- Joins a removable water tank to a small pump inside a floor robot; the tank pushes in and pulls out along one axis.
- Datum: end face of the pump's inlet spigot; distances run toward the tank.
- Spigot: 4.4 mm across, standing 3 mm out of the pump's body.
- A rigid ring, 4.8 mm across and 1 mm thick, stands on the spigot's end. Its bar reaches into the tank's valve and must stay centred.
- Tank nozzle, when home: tip at 2.1 mm, 4.2 mm across, growing to 5 mm at 3.1; flange at 8.6.
- A wall stands between pump and tank, from 6.6 to 9 mm, with a slot 12 mm wide that is open at the top.
- It must seal against slight suction and about 50 mm of water, and must stay in the robot as the tank is drawn out.
- 300,000 a year.

Both joints are plain round spigots, so a soft sleeve can seal them by its own stretch, with no clamp or O-ring. Silicone stands water for years and takes little set. It is pressed in a mould, and strips off its core.

The sleeve is 11 mm long with an outside diameter of 8.4 mm. It covers 3 mm of the pump's spigot with a 3.9 mm bore. The tank's end has a 4.5 mm bore for the 5 mm nozzle and grips it over about 4 mm, stretched by 11%. The mouth flares to 6.4 mm, so that the nozzle finds its way in. A shallow groove between the bores holds the ring.

Friction pulls on the sleeve each time the tank comes out. A collar, 15.6 mm across and 2 mm thick, therefore lies against the pump's side of the wall. It cannot pass the 12 mm slot, so the sleeve stays on the pump.

The part in CadQuery (millimetres):

```python
"""Water socket. z = 0 is the face of the pump's body, 3 mm behind the end of its spigot, and z runs toward the tank.

Shut in between the pump and the wall, whose slot its collar is too wide to pass; both bores are stretched 11 to 13%."""

import cadquery as cq

RIB = 2.4  # root of a tall wall that tapers on both sides
TANK_BAY_Y = 108
PUMP_SPIGOT = 11
PUMP_Y = 88
SPIGOT = 4.4

SOCKET_COLLAR = TANK_BAY_Y - RIB - PUMP_Y - 8

spigot, collar = PUMP_SPIGOT - 8, SOCKET_COLLAR
socket = (
    cq.Workplane("XZ")
    .polyline([
        (1.95, 0),
        (4.2, 0),
        (4.2, collar - 2),
        (7.8, collar - 2),
        (7.8, collar),
        (4.2, collar),
        (4.2, 11),
        (3.2, 11),
        (2.25, 10),
        (2.25, spigot + 1),
        (SPIGOT / 2 + 0.1, spigot + 1),
        (SPIGOT / 2 + 0.1, spigot),
        (1.95, spigot),
    ])
    .close()
    .revolve(360, (0, 0, 0), (0, 1, 0))
)

result = socket
```
